Foil coming off its roll passes over an idler roller that must be open at the front, so the axle is held at the rear only, in a foot with a 28 mm bore 42 deep. Measured forward from the foot's face, a 6706 bearing (30 x 37 x 4) lies from 2 to 6 and must float, a 6904 (20 x 37 x 9) lies from 317 to 326 and locates the roller between a shoulder and a circlip, and the roller, bored 34 between them, ends at 331. The foil pulls with 100 N at 166, any skew of the roller steers it sideways, and 40 axles are needed a year.

Stiffness decides this axle, not strength. Half the pull, 50 N, acts at the front bearing, 321.5 from the foot. The body is therefore 32 thick, which leaves 1 all round in the roller's bore, and its tip sinks by 50 × 321.5³ / (3 × 210,000 × 51,500) = 0.05 mm. An axle of 20 all along would bend (32 / 20)⁴ = 6.6 times as much, and aluminium three times as much as steel.

It is turned from C45, ground and nickel plated. The diameters fall from the body towards both ends, so the axle slides into the roller from the front, through the rear bearing. At the root the seat is still just under 30. In front a neck of 24 stops the 6904's inner ring without touching the outer one, and a groove takes the circlip.

The root seat is 29.98 to 29.99, measured over the plating, and is drawn at 29.985. The 6706's bore is 29.99 to 30.00, which leaves 0 to 0.02 of play, so the ring floats. A full 30 would be up to 0.01 too thick, and the ring would grip.

The rear end, 28.04 and 40 long, is shrunk into the foot's 28 bore. Bending there is 16,300 / 2155 = 8 MPa.

The part in build123d (millimetres):

```python
"""Idler axle. z runs rearward along the axis, and the foot's face is z = -6. A 6904 between circlip and neck locates the roller, a 6706 floats at the root, and the end is shrunk into the foot."""

from build123d import *

def both(size, middle=0):
    return (middle - size, middle + size)


CLIP_GROOVE = {15: (14.3, 1.1), 20: (19, 1.3), 25: (23.9, 1.3)}  # DIN 471 by shaft: diameter, width
BEARING = {6002: (15, 32, 9), 6904: (20, 37, 9), 6805: (25, 37, 7), 6706: (30, 37, 4), 6005: (25, 47, 12), 7005: (25, 47, 12), 6007: (35, 62, 14)}  # ISO 15
TIGHT = 0.04
FLOAT = 0.015  # off the 6706's seat, which is 29.98 to 29.99 over the plating
WEB_Y = -172
WEB_W = 280
GUIDE_TRAVEL = 25  # of the edge guide, each way
CAP_FLANGE, CAP_SPIGOT = 2, 3  # of the rollers' dust caps
BEARING_INSET = CAP_FLANGE + CAP_SPIGOT
IDLER_FACE = WEB_W + 2 * GUIDE_TRAVEL
IDLER_START, IDLER_END = both(IDLER_FACE / 2, WEB_Y)
IDLER_AXLE, IDLER_NOSE = BEARING[6904][0], 3.5
IDLER_BODY, IDLER_NECK, IDLER_SOCKET = 32, (24, 3), (28, 42)
IDLER_ROOT = IDLER_END + 1
IDLER_BEARING_YS = (IDLER_START + BEARING_INSET, IDLER_END - 1 - BEARING[6706][2])


def turned(start, outside, inside=0, edge=0.5, root=0):
    """Half section about z. Steps are (diameter, to z); inside is steps or one bore; outer corners are chamfered by edge, or by a step's third number, and inner ones rounded by root."""
    sides = []
    for steps in (outside, inside if isinstance(inside, list) else [(inside, outside[-1][1])]):
        levels = [start] + [step[1] for step in steps]
        sides.append([(Vector(d / 2, z), own[0] if own else edge) for k, (d, _, *own) in enumerate(steps) for z in levels[k : k + 2]])
    loop, points, roots = sides[0] + sides[1][::-1], [], []
    for (before, _), (corner, size), (after, _) in zip(loop[-1:] + loop, loop, loop[1:] + loop[:1]):
        a, b = corner - before, after - corner
        broken = size and corner.X > 0 and a.cross(b).Z > 0 and min(a.length, b.length) > 2.5 * size
        points += [corner - a.normalized() * size, corner + b.normalized() * size] if broken else [corner]
        roots += [corner] * (a.cross(b).Z < 0 < 2 * root < min(a.length, b.length))
    with BuildSketch(Plane.XZ) as sketch:
        Polygon(*points, align=None)
        for corner in roots:
            fillet(sketch.vertices().sort_by_distance(corner)[0], root)
    return sketch.sketch


def clip_groove(shaft, start, seat=None):
    """Two steps of a shaft: up to a circlip's groove, and the groove."""
    diameter, width = CLIP_GROOVE[shaft]
    return [(seat or shaft, start), (diameter, start + width)]


(clip, rear), (neck_d, neck_l), (socket_d, socket_l) = IDLER_BEARING_YS, IDLER_NECK, IDLER_SOCKET
shoulder = clip + BEARING[6904][2]
steps = [*clip_groove(IDLER_AXLE, clip - CLIP_GROOVE[IDLER_AXLE][1]), (IDLER_AXLE, shoulder), (neck_d, shoulder + neck_l), (IDLER_BODY, rear - 1),
         (BEARING[6706][0] - FLOAT, IDLER_ROOT), (socket_d + TIGHT, IDLER_ROOT + socket_l - 2)]
with BuildPart() as axle:
    revolve(turned(IDLER_START - IDLER_NOSE, steps), Axis.Z)

result = axle.part
```
